This plate hangs a belt hoist under a turning ring in a cleanroom vehicle, 300 a year, and turns with it by 5 degrees each way. From the turning axis, with x along the drums, a hub above it has a 49.95 mm spigot and eight M5 screws on a 65 mm circle; two 15 mm thick cheeks hang below at x ±118.5 on M5 screws at y -95, -20 and 80; a NEMA 17 stepper sits below at (-48, 64) with its pinion above; a 6 mm stop pin at (0, -62) takes 290 N; an M8 sensor stands at (44, -44); and tray, switch bracket, slip-ring stay and gear guard are screwed on at (0 and ±55, -101), (19, 63 and 79), (-44, -56) and radius 83. A sheet lid lies flat on top and drops at x -128, and a snagged gripper can pull down with 1,300 N in all.

Everything in the hoist takes its position from this plate, so it is milled from 6061 plate with the hub's 50 mm seat bored in it. It measures 252 x 206 mm. The long side ends flush with the cheeks' outer faces and leaves 2 mm to the lid's drop.

Strength does not set the 10 mm of thickness. At 1,300 N each cheek pulls with 650 N, 80 mm outside the hub: 650 x 80/(196 x 10²/6) = 16 MPa. The thickness serves the fasteners. The stepper's screws come from above, and their heads must lie below the lid, so they are sunk 4 mm and still clamp on 6 mm.

The stop pin's hole is 0.02 mm under size, so that the pin stays tight when the motor drives against it. The sensor screws into its own M8 x 1 thread, which lets its height be set. Tray and switch bracket get threads in the plate, since nuts on top would lift the lid.

The part in CadQuery (millimetres):

```python
"""Hoist plate."""

from math import cos, radians, sin
import cadquery as cq


def grid(us, vs):
    return [(u, v) for u in us for v in vs]


def both(size):
    return (-size, size)


def corners(u, v, about=(0, 0)):
    return [(about[0] + a, about[1] + b) for a, b in grid(both(u), both(v))]


def polar(radius, angle, about=(0, 0)):
    return (about[0] + radius * cos(radians(angle)), about[1] + radius * sin(radians(angle)))


def circle_of(count, diameter, start=0, about=(0, 0)):
    return [polar(diameter / 2, start + k * 360 / count, about) for k in range(count)]


FIT = 0.02  # off a shaft that slips into its bore, or off a hole that grips a dowel
CLEAR = {3: 3.4, 4: 4.5, 5: 5.5, 6: 6.6}
STEPPER_PILOT = 22
RING_INNER_HOLES = circle_of(8, 65, 22.5)
TURN_MOTOR_AT = (-48, 64)
STEPPER_HOLES = corners(15.5, 15.5, TURN_MOTOR_AT)
HOIST_PLATE_T = 10
HOIST_PLATE_YS = (-110, 96)
HUB_SEAT = 50
CHEEK_X = 111
CHEEK_T = 15
CHEEK_TOP_YS = (-95, -20, 80)
CHEEK_MID = CHEEK_X + CHEEK_T / 2
DRUM_Y = -20
SLIP_RING_X = -44
SLIP_RING_STAY = 36
SLACK_BRACKET_HOLES = grid([19], (63, 79))
TURN_MARK_R = 62
TURN_SENSOR = polar(TURN_MARK_R, -45)
TURN_STOP = (0, -TURN_MARK_R)
TURN_STOP_D = 6
GEAR_GUARD_HOLES = [polar(83, angle) for angle in (45, 225, 315)]
TRAY_HOLES = grid((-55, 0, 55), [-101])

half = CHEEK_X + CHEEK_T
plate = (
    cq.Workplane("XY", origin=(0, HOIST_PLATE_YS[0], 0))
    .box(2 * half, HOIST_PLATE_YS[1] - HOIST_PLATE_YS[0], HOIST_PLATE_T, centered=(True, False, False))
    .edges("|Z")
    .fillet(4)
)
plate = (
    plate.faces(">Z")
    .workplane(origin=(0, 0, 0))
    .hole(HUB_SEAT)
    .pushPoints(RING_INNER_HOLES + grid(both(CHEEK_MID), CHEEK_TOP_YS))
    .hole(CLEAR[5])
    .pushPoints([TURN_MOTOR_AT])
    .hole(STEPPER_PILOT + 0.1)
    .pushPoints(STEPPER_HOLES)
    .cboreHole(CLEAR[3], 6, HOIST_PLATE_T - 6)
    .pushPoints([TURN_SENSOR])
    .hole(8)  # M8 x 1
    .pushPoints([TURN_STOP])
    .hole(TURN_STOP_D - FIT)
    .pushPoints(TRAY_HOLES + SLACK_BRACKET_HOLES)
    .hole(4)
    .pushPoints(GEAR_GUARD_HOLES)
    .hole(3)
    .pushPoints([(SLIP_RING_X, DRUM_Y - SLIP_RING_STAY)])
    .cskHole(CLEAR[4], 2.24 * 4, 90)  # ISO 10642 head
)

result = plate
```
